Inside an aluminium ring at the rear of a motor spindle, a fixed guide must let the rear bearing's steel carrier slide with about 0.01 mm of play, cold or 40 K warmer. The ring's bore is 97 mm for 17.7 mm and steps out to 100 at a shoulder; forward from that shoulder, the carrier's 76 mm body reaches from 8 to 33 and its 92.4 mm flange from 3 to 8, and a switch on the motor's winding starts at 36. The guide also seats six preload springs, 6 mm across and 18 long when loaded, which press on the flange's front face on radius 43 with 300 N together, and a 4 mm pin on radius 42.5 that keeps the carrier from turning.

An aluminium guide would open about 0.04 mm more than the steel carrier over 40 K, several times the play allowed. The hub is therefore steel too, nitrided 42CrMo4, shrunk into the ring.

Its seat is a collar 6 long behind the ring's shoulder, 100.1 in the 100 bore. Heat takes back about 0.05 of that 0.1 interference, and the rest still holds. The collar's front face seats on the shoulder, and forward of it the hub is 95 across, clear of the 97 bore. The ring's designer is asked to bore those 6 mm behind the shoulder to 100 H6. Shrinking squeezes the bore, so the 76 is ground to size only afterwards.

A seat in the 97 bore would miss the play when warm. It would grip the guide's own rear end and squeeze it by about 0.03; 40 K takes back nearly half, the bore opens by about 0.013, and the play there grows from 0.01 to over 0.02. So the collar holds the guide only through a neck 10 long and 1 thick, the wall of the chamber behind the guide. In 40 K the collar's radius springs back by 0.023 at most. Bending the neck that far loads the guide's rim with about 3 N and 20 N mm on each millimetre of its round. On a section of 9.5 by 23 that opens the rear end by about 0.0015 and closes the front by 0.001, so the play stays between 0.009 and 0.012. Sideways the neck is stiff: it gives about 0.001 mm under 1000 N. It is masked when the hub is nitrided, since a hard skin on both sides would leave little tough steel between.

The guide is 23 long and ends 33 forward, 3 mm short of the switch. Behind it a 93 chamber clears the carrier's flange. Six pockets, 6.5 across and 16 deep, hold the springs upright, with 1.75 mm of wall toward the bore and 1.25 toward the outside. The pin sits in a reamed hole 6 deep.

The part in OpenSCAD (millimetres):

```openscad
// Rear hub. Heights count rearward from the spindle's nose; the ring's shoulder is at HUB_TOP.

$fn = 96;

EDGE = 0.5;  // break on turned edges
eps = 0.01;

CHAMBER_D = 100;  // the ring's bore behind its shoulder, which grips the collar
CHAMBER_Z = 304;
HUB_Z = 281;
REAR_SLEEVE_D = 76;
HUB_D = 95;  // clear of the ring's 97 bore; leaves a neck 1 thick round the chamber, masked from nitriding
HUB_BORE = 93;
HUB_TOP = 314;
HUB_SHRINK = 0.1;
REAR_PIN_AT = [-42.5, 0, CHAMBER_Z];
REAR_PIN_D = 4;
REAR_PIN_DEPTH = 6;
SPRING_R = 43;
SPRING_D = 6;
SPRING_Z = 288;

RIM_TOP = HUB_TOP + 6;

// A round hole from its mouth at the origin downwards
module drill(d, depth) {
    translate([0, 0, -depth])
        cylinder(d = d, h = depth + eps);
}

// The turned body, its square outer corners chamfered
module hub() {
    hub_r = HUB_D / 2;
    seat_r = (CHAMBER_D + HUB_SHRINK) / 2;
    inner_r = REAR_SLEEVE_D / 2;
    bore_r = HUB_BORE / 2;

    rotate_extrude($fn = 288)
        polygon([
            // outside, from below
            [hub_r - EDGE, HUB_Z],
            [hub_r, HUB_Z + EDGE],
            [hub_r, HUB_TOP - EDGE],  // eases the corner between neck and collar
            [hub_r + EDGE, HUB_TOP],
            [seat_r - EDGE, HUB_TOP],
            [seat_r, HUB_TOP + EDGE],
            [seat_r, RIM_TOP - EDGE],
            [seat_r - EDGE, RIM_TOP],
            // inside, from above
            [bore_r + EDGE, RIM_TOP],
            [bore_r, RIM_TOP - EDGE],
            [bore_r, CHAMBER_Z],
            [inner_r + EDGE, CHAMBER_Z],
            [inner_r, CHAMBER_Z - EDGE],
            [inner_r, HUB_Z + EDGE],
            [inner_r + EDGE, HUB_Z]
        ]);
}

difference() {
    hub();

    // spring pockets
    for (a = [30 : 60 : 330])
        rotate([0, 0, a])
            translate([SPRING_R, 0, CHAMBER_Z])
                drill(SPRING_D + 0.5, CHAMBER_Z - SPRING_Z);

    // torque pin
    translate(REAR_PIN_AT)
        drill(REAR_PIN_D, REAR_PIN_DEPTH);
}
```
